The satellite receiver of a spraying drone stands on a thin mast above the roof. A roof of 1.5 mm sheet alone would bend when someone catches the mast, so a post underneath must bring in the floor as well. Datum: floor's top face, on the mast's axis, z up, mm.
- Floor: 1.5 thick, with a 6 mm hole; nothing may stand out below it.
- Roof: underside at z = 44, 1.5 thick, with a 5.5 mm hole.
- Mast foot on the roof: 24 across, with an M5 thread 10 deep from below.
- Knock: 30 N sideways, 170 above the roof.
- The post must be held against turning while the foot is screwed on.
- 200 a year; dry bay.

A knock of 30 N at 170 mm makes 5.1 N m. Shared between roof and floor, 44 mm apart, that is only about 116 N sideways at the floor and 146 N at the roof.

I turn the post from 6061-T6 bar, 10 mm in diameter and 44 mm long between its shoulders, so that it just fills the bay. Below, a 5.9 mm spigot drops into the floor's hole. It is 1.5 mm long, as thick as the floor, and ends flush.

Above, an M5 stud 10.5 mm long passes the roof and enters the foot by 9 mm, short of the bottom of its thread. To bring in the floor, the 5.1 N m must pass into the post, whose shoulder reaches only 5 mm from the axis. If the joint tips over that edge, the stud sees about 1020 N, or 72 MPa, which the alloy still bears well: it yields at about 240 MPa.

To hold the post while the foot is tightened, a 3 mm hole goes across it, a third of the way up, for a pin.

The part in build123d (millimetres):

```python
"""Mast post. Stands between the plates, so that both take a knock on the mast. A pin in its cross hole holds it while the foot is screwed on."""

from build123d import *

PLATE_T = 1.5
BAY_H = 44
MAST_POST_D, MAST_SPIGOT, MAST_STUD, TOMMY_D = 10, 5.9, 10.5, 3  # the post under the mast
DOWN = (Align.CENTER, Align.CENTER, Align.MAX)


def facing(origin, normal, x_dir=None):
    return Plane(origin=origin, z_dir=normal, x_dir=x_dir)


def sink(d, depth):
    """A hole into the face at each current location."""
    Cylinder(d / 2, depth, align=DOWN, mode=Mode.SUBTRACT)


def turned(*points):
    """Half the section of a round piece, from (radius, height) corners."""
    with BuildSketch(Plane.XZ) as half:
        Polygon(*points, align=None)
    return half.sketch


r, top = MAST_POST_D / 2, BAY_H + MAST_STUD
with BuildPart() as post:
    revolve(turned((0, -PLATE_T), (MAST_SPIGOT / 2 - 0.5, -PLATE_T), (MAST_SPIGOT / 2, 0.5 - PLATE_T), (MAST_SPIGOT / 2, 0), (r, 0), (r, BAY_H), (2.5, BAY_H), (2.5, top - 0.6), (1.9, top), (0, top)))
    with Locations(facing((r, 0, BAY_H / 3), (1, 0, 0))):
        sink(TOMMY_D, MAST_POST_D)

result = post.part
```
